Two of these cross walls stand 90 mm apart in a rover's body, one on each side of the bogie pivots. Measure from the centre line and up from the floor.

When wheels wedge, a bogie twists its side plate about the vertical with 410 N m. The pair must take that and pass it into the floor.

The side plates' inner faces lie at ±316 mm, and the plates end 103 mm above the floor there. For each wall they have 5.5 mm holes at heights 8, 21, 83 and 95, and a hole for a 6 mm dowel at 52. The 3 mm floor has countersunk M4 holes at ±55, ±165 and ±275, and holes for 6 mm dowels at ±110, which can be reamed on the assembled frame. Sensor leads pass lengthwise through the walls.

Dry, dusty hall; four a year.

The twist becomes a pair of forces along the walls: 410 / 0.09 = 4.6 kN, pulling in one and pushing in the other. That suits a flat 10 mm plate of 6061-T6, laser-cut, with its ends milled to length so that they bear squarely on the side plates.

Four M5 threads in each end share the pull, on average 1.15 kN apiece. A 6 mm dowel between them keeps the side plate from sliding.

Along the bottom, six M4 threads hold the floor up against the wall and two dowels carry the force into it: 2.3 kN each, or 2,300 / 28.3 = 81 MPa of shear. That holds only if both dowels share, so their holes are reamed through floor and wall together.

Three windows, 150 mm long, save weight and pass the leads. The 26 mm strips above and below them still give about 470 mm² beside a floor screw's hole, so the pull makes only 10 MPa. The wall is 103 mm high and ends level with the side plates.

The model, in FreeCAD:

```python
"""Front bulkhead, drawn flat: x runs across the rover from its centre line, y is height, z is thickness.

Heights count from the wheel axes, so the top of the floor lies at y = 176.
"""

import math
import FreeCAD as App
import Part
from FreeCAD import Vector


def tan(a): return math.tan(math.radians(a))


TRACK = 1200
FRONT_X = 710
CENTRE_X = 70
PIVOT_X = (FRONT_X + CENTRE_X) / 2
CORNER_OFFSET = 47
KNEE_Z, VEE = 260, 6  # height of the rover's leg hinges above its wheel axes; slope of its bogie arms in degrees
FRONT_RUN = FRONT_X - CORNER_OFFSET - PIVOT_X
PIVOT_Z = KNEE_Z - FRONT_RUN * tan(VEE)
PITCH = {2: 0.4, 3: 0.5, 4: 0.7, 5: 0.8, 6: 1.0, 8: 1.25, 10: 1.5}
PRESS = 0.02
ACT_L = 104
KNEE_PIN = 6
KNEE_PIN_DEPTH = 10
CHEEK_Y = 57
CHEEK_T = 12
KNEE_Y = CHEEK_Y + CHEEK_T
BEAM_W = 40
BEAM_Y = TRACK / 2 - KNEE_Y - ACT_L - BEAM_W / 2
DRUM_L = 80
PEDESTAL_L = 29
FLANGE_T = 11
DRUM_Z = PEDESTAL_L + FLANGE_T + 1
PLATE = 10
FLOOR_T = 3
EDGE_TAP = 12
BODY_Y = BEAM_Y - DRUM_Z - DRUM_L / 2
INNER_Y = BODY_Y - PLATE
FLOOR_Z = 176
SILL = 48
SILL_Z = PIVOT_Z + SILL
FRONT_BOLTS = (184, 197, 259, 271)
FRONT_DOWEL_Z = 228
FRONT_FEET = range(-275, 276, 110)
FLOOR_DOWEL_YS = (-110, 110)
DOWEL_L = 16

NY = Vector(0, -1, 0)


def drilled(d, depth, point, out):
    return Part.makeCylinder(d / 2, depth, point, out * -1)


def tapped(d, depth, point, out):
    return [drilled(d, depth, point, out),
            drilled(d - PITCH[d], depth + 3 * PITCH[d], point, out)]


def edge_holes(d, out, points, thickness=PLATE, depth=EDGE_TAP):
    holes = []
    for x, y in points:
        holes += tapped(d, depth, Vector(x, y, thickness / 2), out)
    return holes


def window(x0, x1, z0, z1, r=20):
    box = Part.makeBox(x1 - x0, z1 - z0, PLATE, Vector(x0, z0, 0))
    return box.makeFillet(r, [e for e in box.Edges if e.BoundBox.ZLength > PLATE / 2])


def cross_plate_ends(half, heights):
    holes = []
    for s in (-1, 1):
        holes += edge_holes(5, Vector(s, 0, 0), [(s * half, z) for z in heights])
    return holes


plate = Part.makeBox(2 * INNER_Y, SILL_Z - FLOOR_Z, PLATE, Vector(-INNER_Y, FLOOR_Z, 0))

cuts = [window(y - 75, y + 75, FLOOR_Z + 26, SILL_Z - 26) for y in (-180, 0, 180)]
cuts += cross_plate_ends(INNER_Y, FRONT_BOLTS)
cuts += edge_holes(4, NY, [(y, FLOOR_Z) for y in FRONT_FEET], depth=10)
for s in (-1, 1):
    cuts.append(drilled(KNEE_PIN - PRESS, KNEE_PIN_DEPTH + 1,
                        Vector(s * INNER_Y, FRONT_DOWEL_Z, PLATE / 2), Vector(s, 0, 0)))
for y in FLOOR_DOWEL_YS:
    cuts.append(drilled(KNEE_PIN - PRESS, DOWEL_L - FLOOR_T + 1, Vector(y, FLOOR_Z, PLATE / 2), NY))

for tool in cuts:
    plate = plate.cut(tool)

result = plate
Part.show(result)
```
